- Holds a drone's plug-in leg on the body's flat side wall, the left one as seen from the front.
- Datum: a point on the wall; t runs down the wall, 17° aft of vertical, and w toward the tail.
- M3 threads behind the wall at t = -25.5, w = ±10 and t = 0, w = ±17 mm. Pegs, 4 mm thick and 3 mm high, at (-25.5, 0) and (15, 7.5).
- The strut is a 21.8 mm carbon tube. Its axis passes 21 mm outside the datum and leans 22° out from the wall along t.
- Its end has a notch for a 4 mm cross pin, 3 mm from the end and 2 mm off the axis, so that it can't go in turned.
- A hand-turned sleeve on the strut slides over a 28 mm barrel and hooks on a catch 6 mm from the mouth.
- The catch faces the nose, turned 6.5° about the strut's axis from -w away from the wall. The pin is offset the same way and runs square to the catch.
- Landing: 265 N upward, 141 mm out from the wall and 87 mm aft of the datum.
- Rain, grit; 10,000 a year.

The landing puts 265 x 0.141 = 37 N m on the wall. It presses the flange's top edge in and pulls the screws at t = 0 with about 600 N each, well within an M3. It also twists the flange with 265 x 0.087 = 23 N m, which friction under the screws has to hold. A slanted socket on a flat flange suits die casting in A380.

The strut's seat is bored to 22 mm over 38 mm of length, so the tube is held over 1.7 times its diameter. Its end bears on the bottom of the bore. A cross hole there takes the 4 mm pin, 2 mm off the axis to match the notch.

Outside, the barrel is 28 mm across for the sleeve. A cast stud 6 mm from the mouth stands almost 2 mm proud as its catch.

The flange is 5 mm thick, with spot faces for the screw heads and blind holes for the two pegs, which locate it. A 6 mm web and two cross ribs join it to the barrel, where the slant leaves a gap.

CAD program (CadQuery, mm):

```python
"""Left leg socket.

X runs out along the strut's axis, and in the finished part +Z is w, toward the tail.
The brief's datum is the origin of LEG_WALL, at (20.1, -19.5, 0).
"""

import math
import cadquery as cq

HALF = 60  # half the frame's width
SOCKET_D = 22
FLANGE_T, FLANGE_SEAT, SPOT_D, LEAD_IN = 5, 4.6, 6, 0.5
PEG_HOLE = 4.1
PEG_DEPTH = 3.2
BARREL_D = 28
BARREL_FROM = 48
SPLAY, RAKE = 22, 17
LEG_OFFSET, LEG_MID = 21, 28  # the axis passes LEG_OFFSET outside the datum at X = LEG_MID
LEG_FLANGE = [(-30.5, 0), (-29.9, 14, 4), (1, 22.5, 8), (19.4, 11, 5), (20, 0)]  # half its outline
LEG_HOLES, LEG_PEGS = [(-25.5, -10), (-25.5, 10), (0, -17), (0, 17)], [(-25.5, 0), (15, 7.5)]
LEG_HEAD = 14
LEG_MOUTH = 62
STRUT_FROM, LEG_PIN_X, LEG_PIN_OFF, LEG_PIN_D, LEG_PIN_L, STUD_X = 24, 27, 2, 4, 26, 56


def sin(degrees):
    return math.sin(math.radians(degrees))


def cos(degrees):
    return math.cos(math.radians(degrees))


def level(z):
    return cq.Plane((0, 0, z), (1, 0, 0), (0, 0, 1))


def outline(plane, corners):
    """A polygon; a third number at a corner is its own radius."""
    wire = cq.Wire.makePolygon([cq.Vector(c[0], c[1], 0) for c in corners], close=True)
    face = cq.Face.makeFromWires(wire)
    for x, y, *radius in corners:
        if radius:
            corner = min(face.Vertices(), key=lambda v: (v.Center() - cq.Vector(x, y, 0)).Length)
            face = face.fillet2D(radius[0], [corner])
    sketch = cq.Workplane(plane)
    return sketch.newObject([face.moved(sketch.plane.location)])


def cone(d, start, end, end_d=None):
    """A round solid from start to end; end_d gives it a taper."""
    start = cq.Vector(start)
    along = cq.Vector(end) - start
    if end_d:
        return cq.Solid.makeCone(d / 2, end_d / 2, along.Length, start, along)
    return cq.Solid.makeCylinder(d / 2, along.Length, start, along)


def blind_hole(d, start, end):
    """A drilled hole, with the drill's point beyond its end."""
    start, end = cq.Vector(start), cq.Vector(end)
    tip = end + (end - start).normalized() * (0.3 * d)
    return cq.Workplane(obj=cone(d, start, end)).union(cq.Workplane(obj=cone(d, end, tip, 0.1)))


def turned(profile):
    """Revolves (x, radius) corners about X."""
    return outline("XZ", profile).revolve(360, (0, 0, 0), (1, 0, 0))


def taper(*sections):
    """A solid with straight, drafted sides between its sections."""
    return cq.Workplane(obj=cq.Solid.makeLoft([section.val().outerWire() for section in sections], True))


def point(place, *xyz):
    return (place * cq.Location(cq.Vector(*xyz))).toTuple()[0]


LEG_WALL = cq.Plane(
    origin=(LEG_MID - LEG_OFFSET * sin(SPLAY), -LEG_OFFSET * cos(SPLAY), 0),
    xDir=(cos(SPLAY), -sin(SPLAY), 0),
    normal=(sin(SPLAY), cos(SPLAY), 0),
)
LEG_TWIST = math.degrees(math.atan2(sin(SPLAY) * sin(RAKE), cos(RAKE)))  # turns pin and catch about the strut's axis, so that they face the nose
IN_SOCKET = cq.Location(cq.Vector(0, 0, 0), cq.Vector(1, 0, 0), -LEG_TWIST)


def drawn_in(corners, depth):
    """The outline (x, y, radius) moved inward by depth."""
    spots = [cq.Vector(c[0], c[1], 0) for c in corners]
    sense = math.copysign(1, sum(a.cross(b).z for a, b in zip(spots, spots[1:] + spots[:1])))
    moved = []
    for before, here, after, corner in zip(spots[-1:] + spots, spots, spots[1:] + spots[:1], corners):
        a, b = (here - before).normalized(), (after - here).normalized()
        spot = here + cq.Vector(0, 0, sense).cross(a + b) * (depth / (1 + a.dot(b)))
        moved.append((spot.x, spot.y, corner[2] - math.copysign(depth, sense * a.cross(b).z)))
    return moved


def two_way(corners, half, draft, radius):
    """An outline on the parting plane z = 0, drawn half each way with draft."""
    corners = [(x, y, radius) for x, y in corners]
    ends = drawn_in(corners, half * sin(draft))
    return taper(outline(level(-half), ends), outline(level(0), corners), outline(level(half), ends))


def mirrored(half):
    """A whole outline from its half at y > 0."""
    return half + [(x, -y, *radius) for x, y, *radius in reversed(half) if y]


def wall_flange(wall, half_outline):
    """A flange that lies flat on the frame; its outer face and ends have draft from z = 0."""
    half = max(corner[1] for corner in half_outline)
    section = cq.Plane(origin=wall.origin, xDir=wall.zDir, normal=wall.xDir)
    drafted = (
        cq.Workplane(section)
        .polyline([(-1, -half - 1), (FLANGE_T - 0.3, -half - 1), (FLANGE_T + 0.3, 0), (FLANGE_T - 0.3, half + 1), (-1, half + 1)])
        .close()
        .extrude(HALF, both=True)
    )
    return outline(wall, mirrored(half_outline)).extrude(FLANGE_T + 1).intersect(drafted)


def flange_machining(socket, wall, screws, pegs, clear):
    """Screw holes with spot faces, cleared to this height over the wall, and the holes for the frame's pegs."""
    for d, start, end in ((3.4, 0, FLANGE_T), (SPOT_D, FLANGE_SEAT, clear)):
        socket = socket.cut(
            cq.Workplane(wall).workplane(offset=start).pushPoints(screws).circle(d / 2).extrude(end - start)
        )
    for t, z in pegs:
        socket = socket.cut(blind_hole(PEG_HOLE, wall.toWorldCoords((t, z, 0)), wall.toWorldCoords((t, z, PEG_DEPTH))))
    return socket


def tube_seat(socket, start, mouth):
    return socket.cut(cq.Workplane(obj=cone(SOCKET_D, (start, 0, 0), (mouth, 0, 0)))).cut(
        cq.Workplane(obj=cone(SOCKET_D, (mouth - LEAD_IN, 0, 0), (mouth, 0, 0), SOCKET_D + 2 * LEAD_IN))
    )


def leg_passage():
    return turned([(LEG_HEAD + 3, 0), (LEG_HEAD + 3, 9.2, 4), (STRUT_FROM + 0.5, 9.6), (STRUT_FROM + 0.5, 9.9), (LEG_MOUTH, SOCKET_D / 2 - 0.3), (LEG_MOUTH, 0)])


def leg_socket_casting():
    r = BARREL_D / 2
    on_wall = lambda t, n: LEG_WALL.toWorldCoords((t, 0, n)).toTuple()[:2]
    socket = turned([(LEG_HEAD, 0), (LEG_HEAD + 0.6, 12.6, 6), (BARREL_FROM - 4, r), (LEG_MOUTH - 0.8, r), (LEG_MOUTH, r - 0.8), (LEG_MOUTH, 0)])
    stud_y = (r + 1.5) * sin(LEG_TWIST)
    socket = socket.union(cq.Workplane(obj=cone(4.6, (STUD_X, stud_y, r - 1), (STUD_X, stud_y, r + 1.8), 4.45)))
    socket = socket.union(wall_flange(LEG_WALL, LEG_FLANGE))
    socket = socket.union(two_way([on_wall(-24, 2), on_wall(18, 2), on_wall(14, 24), on_wall(-9, 14)], 3, 2, 1))  # web
    for t, n in ((-4, 18), (9, 22)):  # cross ribs
        socket = socket.union(two_way([on_wall(t - 1.7, 2), on_wall(t + 1.7, 2), on_wall(t + 1.7, n), on_wall(t - 1.7, n)], 10, 1.5, 0.5))
    return socket.cut(leg_passage())


def make_leg_socket():
    socket = tube_seat(leg_socket_casting(), STRUT_FROM, LEG_MOUTH)
    socket = socket.cut(
        blind_hole(
            LEG_PIN_D + 0.1,
            point(IN_SOCKET, LEG_PIN_X, BARREL_D, LEG_PIN_OFF),
            point(IN_SOCKET, LEG_PIN_X, -LEG_PIN_L / 2, LEG_PIN_OFF),
        )
    )
    return flange_machining(socket, LEG_WALL, LEG_HOLES, LEG_PEGS, FLANGE_T + 1)


def make_left_leg_socket():
    return make_leg_socket().mirror("XY")


result = make_left_leg_socket()
```
